Two 22 mm tubes meet in a T on our drone, and a split clamp joins them. This is its upper half; 240 a year.

Datum: where the tubes' axes cross. The thin-walled aluminium tube runs through along y. The carbon tube lies along -x and starts 12 mm from the datum. Both may be 0.1 mm over or under size.

The lower half is already set. It meets yours at the plane of the axes, with M2.5 screws coming up through it: at (-14.5, ±14.5) and (-35.5, ±14.5), reaching 7.2 mm above the plane, and one at (17, 0), reaching 5.5 mm.

The joint passes up to 73 N of lift, or 50 N down, between the tubes. The through tube must not turn in it, as that would tilt the rotors, and neither tube may be crushed. It sits in the open air at the arm's outer end, so keep it light.

Grip without crushing decides this part. Milled 6061 takes small threads, and the tubes' seats and the threads are cut true in one setting from the split side.

The jaw is a 1.6 mm plate with ribs 5 mm wide that hold the tubes; a 15 x 23 mm window saves weight. The ribs end 0.15 mm short of the split plane, so the four collar screws can close them. At 0.3 N m each pulls about 600 N, on some 7 mm of thread.

Those screws all lie on the arm's side. On the far side of the through tube a stiff rib would grip or miss, depending on the tube's size. I use a thin band there, 8 mm wide and 2.3 mm thick, that bends to fit. Its ear stands 0.75 mm off the plane, so the ears never meet and the fifth screw's whole pull goes into the tube. That screw gets only 0.15 N m, about 300 N, to spare the thin wall.

CAD program (CadQuery, mm):

```python
"""Upper tee jaw."""

import math
import cadquery as cq

TUBE_D = 22
TEE_OUT, TEE_T, TEE_RIB, TEE_SLIT, TEE_TAP = 12.8, 1.6, 5, 0.3, 7.9
TEE_BOLT, TEE_REACH, TEE_EAR, TEE_WINDOW = 14.5, 35.5, 3.2, (15, 23)
TEE_BOLTS = [(-x, s * TEE_BOLT) for x in (TEE_BOLT, TEE_REACH) for s in (1, -1)]
BAND_R, BAND_BOLT, BAND_EAR, BAND_ROOT = 13.3, (17, 0), 4.5, 3.2  # a thin band wraps the boom's outer side
BAND_W, BAND_GAP = 8, 1.5  # its ears stand apart, so that the screw's whole pull grips the tube
BAND_SIDE = (BAND_W - TEE_RIB) / 2


def polar(r, angle):
    return r * math.cos(math.radians(angle)), r * math.sin(math.radians(angle))


def wrap(z, *circles):
    """The outline at height z of a band drawn anticlockwise round circles (x, y, r); a negative r is a hollow."""
    runs = []
    for (x0, y0, r0), (x1, y1, r1) in zip(circles, circles[1:] + circles[:1]):
        out = math.atan2(y1 - y0, x1 - x0) - math.acos((r0 - r1) / math.hypot(x1 - x0, y1 - y0))
        nx, ny = math.cos(out), math.sin(out)
        runs.append(((x0 + nx * r0, y0 + ny * r0), (x1 + nx * r1, y1 + ny * r1)))
    outline = cq.Workplane("XY", origin=(0, 0, z)).moveTo(*runs[0][0])
    for (_, b), (c, _) in zip(runs, runs[1:] + runs[:1]):
        outline = outline.lineTo(*b).tangentArcPoint(c, relative=False)
    return outline.close()


def tee_plate():
    gap = (TEE_BOLT - TEE_EAR - BAND_W / 2) / 2
    half = [(BAND_BOLT[0], BAND_SIDE, TEE_RIB / 2), (gap - TUBE_D / 2, gap + BAND_W / 2, -gap), (0, TEE_BOLT, TEE_EAR), (-TEE_REACH, TEE_BOLT, TEE_EAR)]
    z = TEE_OUT - TEE_T
    window = (
        cq.Workplane("XY", origin=(-(TEE_BOLT + TEE_REACH) / 2, 0, z))
        .rect(*TEE_WINDOW)
        .extrude(TEE_T)
        .edges("|Z")
        .fillet(3)
    )
    return wrap(z, *half, *[(x, -y, r) for x, y, r in half[::-1]]).extrude(TEE_T).cut(window)


def band_back():
    """The room behind the band and above its ear, drawn as seen along the boom."""
    rise = math.degrees(math.asin((BAND_EAR + BAND_ROOT) / (BAND_R + BAND_ROOT)))
    root_x = polar(BAND_R + BAND_ROOT, rise)[0]
    return (
        cq.Workplane("XZ")
        .moveTo(root_x, BAND_EAR)
        .lineTo(2 * BAND_R, BAND_EAR)
        .lineTo(2 * BAND_R, BAND_R)
        .lineTo(0, BAND_R)
        .threePointArc(polar(BAND_R, (90 + rise) / 2), polar(BAND_R, rise))
        .tangentArcPoint((root_x, BAND_EAR), relative=False)
        .close()
        .extrude(BAND_W, both=True)
    )


def tee_ribs():
    """The half collars: two round the arm, and three quarters that meet round the boom."""
    r, inside = TEE_RIB / 2, TEE_BOLT - TEE_RIB / 2 - 3
    hook = [(0, TEE_BOLT, r), (-TEE_BOLT, TEE_BOLT, r), (-TEE_BOLT, -TEE_BOLT, r), (0, -TEE_BOLT, r), (-inside, -inside, -3), (-inside, inside, -3)]
    arm = [(-TEE_REACH, TEE_BOLT, r), (-TEE_REACH, -TEE_BOLT, r)]
    band = [(BAND_BOLT[0], -BAND_SIDE, r), (BAND_BOLT[0], BAND_SIDE, r), (0, BAND_SIDE, r), (0, -BAND_SIDE, r)]
    return [wrap(TEE_SLIT / 2, *rib).extrude(TEE_OUT - TEE_T - TEE_SLIT / 2) for rib in (hook, arm, band)]


def tee_jaw():
    """The boom lies along y and the arm along -x, both at z = 0."""
    jaw = tee_plate()
    for rib in tee_ribs():
        jaw = jaw.union(rib)
    ear_gap = cq.Workplane("XY", origin=(*BAND_BOLT, 0)).box(BAND_BOLT[0], 2 * BAND_W, BAND_GAP)
    boom = cq.Workplane("XZ").circle(TUBE_D / 2).extrude(2 * TEE_BOLT, both=True)
    arm = cq.Workplane("YZ", origin=(2 - TUBE_D / 2, 0, 0)).circle(TUBE_D / 2).extrude(-TEE_REACH)
    return jaw.cut(band_back()).cut(ear_gap).cut(boom).cut(arm)


bolts = cq.Workplane("XY", origin=(0, 0, TEE_SLIT / 2)).pushPoints([*TEE_BOLTS, BAND_BOLT])
result = (
    tee_jaw()
    .cut(bolts.circle(2.5 / 2).extrude(TEE_TAP))
    .cut(
        cq.Workplane("XY", origin=(0, 0, TEE_SLIT / 2))
        .pushPoints([*TEE_BOLTS, BAND_BOLT])
        .circle(2.05 / 2)
        .extrude(TEE_OUT)
    )
)
```
